This part holds the left side of a tilting camera in a quadcopter's nose, keeps the angle set by hand from level to 40 degrees up, and keeps motor vibration out of the picture. Taking the tilt axis as datum, the camera housing's side face is 3.7 mm from the nose plate, and 4.1 mm from 2.3 mm ahead of the axis forward, where the plate's inner face is recessed 0.4 mm. The housing has a 4 mm trunnion, 2.8 mm long, on the axis, and a 2.4 mm peg, 1.4 mm long, at 5.5 mm radius. The peg is 40 degrees above the forward direction when the camera is level. The nose plate is 3.5 mm thick above and ahead of its window and 2.2 mm below and behind; the window has corners, forward and up, at (8.2, 0.5), (1.4, 4.2), (-2.5, 4.2), (-3.2, 0.4), (-0.6, -1.8), (0.6, -3.8) and (3.8, -3.6), rounded 0.9 mm. It should hold with about 0.08 N m. 300 a year; soft plastics cannot be printed here.

Holding by friction and damping vibration both ask for a soft part under squeeze, so the cheek is moulded in TPU.

It grips in three places. A boss 0.2 mm larger a side than the window is pressed in and ends flush with the outer face of the plate's thinner part; the window's corners stop it turning. A blind 3.6 mm bore stretches over the 4 mm trunnion. The body is 3.8 mm long in a 3.7 mm gap, so its face is squeezed by 0.1 mm. That holds only behind the plate's recess: over it the gap is 4.1 mm, the body stands 0.3 mm clear and only the boss backs the face. The friction is an estimate until the first parts are tried.

The peg runs in an arc slot 2.8 mm wide and 1.7 mm deep. Its ends are set so that the peg touches at exactly 0 and 40 degrees.

The body is a disc of 13.2 mm that steps down to 12.2 mm toward the plate, with two small holed lobes. The bore has a countersunk mouth, so the trunnion finds its way in.

The part in CadQuery (millimetres):

```python
"""Left cheek, drawn in its place on the quadcopter: x runs aft, y to the right and z up; the tilt axis lies along y at PIVOT (x, z)."""

import math
import cadquery as cq

NOSE_Y = 10.9
NOSE_WEB = 2.2
NOSE_R = 0.9
NOSE_SOCKET = [(-52.2, 18.5), (-45.4, 22.2), (-41.5, 22.2), (-40.8, 18.4), (-43.4, 16.2), (-44.6, 14.2), (-47.8, 14.4)]
PIVOT = (-44, 18)
TILT_MAX = 40  # from level
CASE_W = 14.4
PLAY = 0.2  # a side, in printed and moulded pieces
GRIP, NIP = 0.2, 0.1  # a side: how far the soft pieces are stretched over what they hold, and squeezed between faces
TRUNNION_D, TRUNNION_L, PEG_D, PEG_L, PEG_R, PEG_ANGLE = 4, 2.8, 2.4, 1.4, 5.5, 140
CHEEK_Y, CHEEK_T, LOBE_T, CHEEK_EDGE = CASE_W / 2 - NIP, 2.9, 2, 0.4
CHEEK_CENTRE, CHEEK_R, CHEEK_STEP_R = (-45.7, 19.5), 6.6, 6.1
CHEEK_LOBES, LOBE_R, LOBE_HOLE = [(-51.6, 14.6), (-41.8, 25.6)], 2.6, 2


def contour(corners, radius, y):
    """A closed outline with rounded corners, in (x, z) at that y."""
    outline = cq.Wire.makePolygon([cq.Vector(x, y, z) for x, z in corners], close=True)
    return outline.fillet2D(radius, outline.Vertices())


def side_plane(y):
    """Sketches in (x, z) at that y; the normal points to -y."""
    return cq.Workplane("XZ", origin=(0, y, 0))


def around_pivot(radius, angle):
    """The point (x, z) at that radius and angle from the tilt axis."""
    a = math.radians(angle)
    return (PIVOT[0] + radius * math.cos(a), PIVOT[1] + radius * math.sin(a))


inner = side_plane(-CHEEK_Y)
short = math.degrees(PLAY / PEG_R)

part = (
    inner.pushPoints([CHEEK_CENTRE]).circle(CHEEK_R).extrude(CHEEK_T)
    .faces("<Y").edges().fillet(CHEEK_EDGE)
)
part = part.union(inner.pushPoints([CHEEK_CENTRE]).circle(CHEEK_STEP_R).extrude(NOSE_Y - CHEEK_Y))
part = part.union(inner.pushPoints(CHEEK_LOBES).circle(LOBE_R).extrude(LOBE_T))
part = part.cut(inner.pushPoints(CHEEK_LOBES).circle(LOBE_HOLE / 2).extrude(NOSE_Y - CHEEK_Y))

nose = (
    inner.newObject([contour(NOSE_SOCKET, NOSE_R, -CHEEK_Y)])
    .toPending()
    .offset2D(GRIP)
    .extrude(NOSE_Y + NOSE_WEB - CHEEK_Y)
)
part = part.union(nose).faces("<Y").edges().chamfer(CHEEK_EDGE)

part = (
    part.faces(">Y").workplane(origin=(PIVOT[0], -CHEEK_Y, PIVOT[1]))
    .cskHole(TRUNNION_D - 2 * GRIP, TRUNNION_D + 2 * GRIP, 90, depth=TRUNNION_L + PLAY)
)

# the ends of this slot stop the tilt
start, end = PEG_ANGLE - TILT_MAX + short, PEG_ANGLE - short
middle = (start + end) / 2
r_in, r_out = PEG_R - PEG_D / 2 - PLAY, PEG_R + PEG_D / 2 + PLAY
slot = (
    inner.moveTo(*around_pivot(r_in, start))
    .threePointArc(around_pivot(r_in, middle), around_pivot(r_in, end))
    .tangentArcPoint(around_pivot(r_out, end), relative=False)
    .threePointArc(around_pivot(r_out, middle), around_pivot(r_out, start))
    .tangentArcPoint(around_pivot(r_in, start), relative=False)
    .close()
    .extrude(PEG_L + NIP + PLAY)
)
part = part.cut(slot)

result = part
```
